A bridge travels over racks of vials, and a tower slides along its front. This cover closes the bridge's front half. Datum: x from the beam's left end, f forward from the joint with the rear cover, h up from the deck.

- Rear cover: x −9.5 to 389, h 32 to 187, 2.5 mm wall. It has 3.4 mm screw holes at x 1 and 347, h 177.
- Beam: x 0 to 339, f 4 to 32, h 94 to 166; it stays visible.
- Vials up to h 86 pass under the beam at x 24 to 306.
- The tower's arm passes over the beam at x 11 to 341, up to h 170; the flat cables on it enter the tower at up to h 172.
- The tower's back is at f 37, its foot at h 87; it reaches x 350.
- To be covered: a guide block at x 319 to 339, h 4 to 39, out to f 76, and cables at x 375, f 45, up to h 163.
- Below h 32 it stays open.
- Flame-retardant; 800 a year.

The outline follows what moves past it, and a deep, stepped shape like this suits moulding. PC-ABS V0 is tough and flame-retardant. Walls are 2.5 mm with 0.6° of draft from the joint forward.

The face lies at f 35, just behind the tower. A window from x 5 to 347 runs up to h 173.5 and is open at the bottom. The beam shows in it, the tower's arm moves in it, and vials pass below the beam without touching a sill.

At the right an L-shaped nose reaches f 80. Its wide foot covers the top 7 mm of the guide block, all that stands above h 32, and ends at h 80, so the tower passes 7 mm above it. Only a narrow upright continues from x 354, beside the tower's last position, to cover the cables.

Two bosses behind the face take self-tapping screws from the rear cover, so no screw shows in front. Their pilot holes are 32 mm deep and tapered for the core pins, which are 2 mm thick at the tip. The screws need only the first 10.5 mm, but holes of 22 mm would leave the last 10.5 mm of each boss solid, 6.4 mm thick on a 2.5 mm face, which would show as a sink mark in front. Round the pin's tip the boss's wall is still 2.2 mm thick, where up to about 1.5 mm hardly shows, so a faint ring may remain. Outer edges are rounded at 2 mm.

The model, in build123d:

```python
"""Bridge front shell, in the machine's coordinates: the brief's x is x - 156, its f is 570 - y and its h is z - 453."""

import math
from build123d import *

WALL = 2.5  # moulded covers
DRAFT = 0.6
BLEND = 2  # radius on the edges of moulded covers
BRIDGE_X, BRIDGE_Z = (146.5, 545), (485, 640)
BRIDGE_FRONT = 535
BRIDGE_SEAM = 570
WINDOW_X, WINDOW_TOP = (161, 503), 626.5
NOSE_FRONT, NOSE_STEP = 490, (472, 510, 533)  # the L-shaped housing: foot's left side, upright's left side, foot's top
SHELL_SCREWS = [(157, 630), (503, 630)]


def facing(at, way, x_dir=None):
    return Location(Plane(origin=at, x_dir=x_dir, z_dir=way))


FRONT = (0, -1, 0)
REAR = (0, 1, 0)
PILOT_HOLE = 2.3
CUT = Mode.SUBTRACT


def block(x0, x1, y0, y1, z0, z1, mode=Mode.ADD):
    with Locations(((x0 + x1) / 2, (y0 + y1) / 2, (z0 + z1) / 2)):
        Box(abs(x1 - x0), abs(y1 - y0), abs(z1 - z0), mode=mode)


def rods(points, way, d, length, mode=Mode.ADD, end_d=None):
    """Cylinders from each point along way; with end_d, drafted cones."""
    with Locations(*[facing(p, way) for p in points]):
        if end_d:
            Cone(d / 2, end_d / 2, length, align=(Align.CENTER, Align.CENTER, Align.MIN), mode=mode)
        else:
            Cylinder(d / 2, length, align=(Align.CENTER, Align.CENTER, Align.MIN), mode=mode)


def outline(points, inset=0, radius=0):
    with BuildSketch() as face:
        Polygon(*points, align=None)
        if inset:
            offset(amount=-inset, kind=Kind.INTERSECTION)
        if radius:
            fillet(face.vertices(), radius)
    return face.sketch


def box_outline(u0, u1, v0, v1, inset=0, radius=0):
    return outline([(u0 + inset, v0 + inset), (u1 - inset, v0 + inset), (u1 - inset, v1 - inset), (u0 + inset, v1 - inset)], radius=radius)


def prism(plane, sketch, start, end, mode=Mode.ADD, taper=0):
    """The sketch drawn from start to end along x (Plane.YZ), y (Plane.XZ) or the plane's normal; it narrows toward end."""
    way = Vector(REAR) if plane == Plane.XZ else plane.z_dir
    towards = way if end > start else -way
    faces = [face.moved(Location(way * start) * Location(plane)) for face in sketch.faces()]
    return extrude([face if face.normal_at().dot(towards) > 0 else -face for face in faces], abs(end - start), taper=taper, mode=mode)


def shell_body(face, inset=0, skirt=0):
    """Half of the bridge's cover, from the seam to its face; skirt carries a room on past the open underside."""
    with BuildPart() as body:
        prism(Plane.XZ, box_outline(*BRIDGE_X, BRIDGE_Z[0] - skirt, BRIDGE_Z[1], inset), BRIDGE_SEAM, face + math.copysign(inset, BRIDGE_SEAM - face), taper=DRAFT)
        if not inset:
            fillet(body.edges().filter_by(lambda edge: abs(edge.center().Y - BRIDGE_SEAM) > 1 and edge.center().Z > BRIDGE_Z[0] + 1), BLEND)
    return body.part


def nose_body(inset=0, skirt=0):
    foot, upright, step = NOSE_STEP
    low, right, top = BRIDGE_Z[0] + 0.4 - skirt, BRIDGE_X[1] - 3, BRIDGE_Z[1] - 3
    with BuildPart() as body:
        prism(Plane.XZ, outline([(foot, low), (right, low), (right, top), (upright, top), (upright, step), (foot, step)], inset), BRIDGE_FRONT + WALL, NOSE_FRONT + inset, taper=DRAFT)
        if not inset:
            fillet(body.edges().filter_by(lambda edge: edge.center().Y < BRIDGE_FRONT and edge.center().Z > low + 1), BLEND)
    return body.part


with BuildPart() as shell:
    add(shell_body(BRIDGE_FRONT))
    add(shell_body(BRIDGE_FRONT, WALL, 20), mode=CUT)
    block(*WINDOW_X, BRIDGE_FRONT - 1, BRIDGE_FRONT + WALL, BRIDGE_Z[0] - 1, WINDOW_TOP, CUT)
    add(nose_body())
    add(nose_body(WALL, 20), mode=CUT)
    bosses, tall = [(x, BRIDGE_SEAM, z) for x, z in SHELL_SCREWS], BRIDGE_SEAM - BRIDGE_FRONT - WALL
    rods(bosses, FRONT, 5.8, tall, end_d=6.4)
    rods(bosses, FRONT, PILOT_HOLE + 0.1, tall - 0.5, CUT, end_d=PILOT_HOLE - 0.3)  # almost to the face, which a solid root would sink

result = shell.part
```
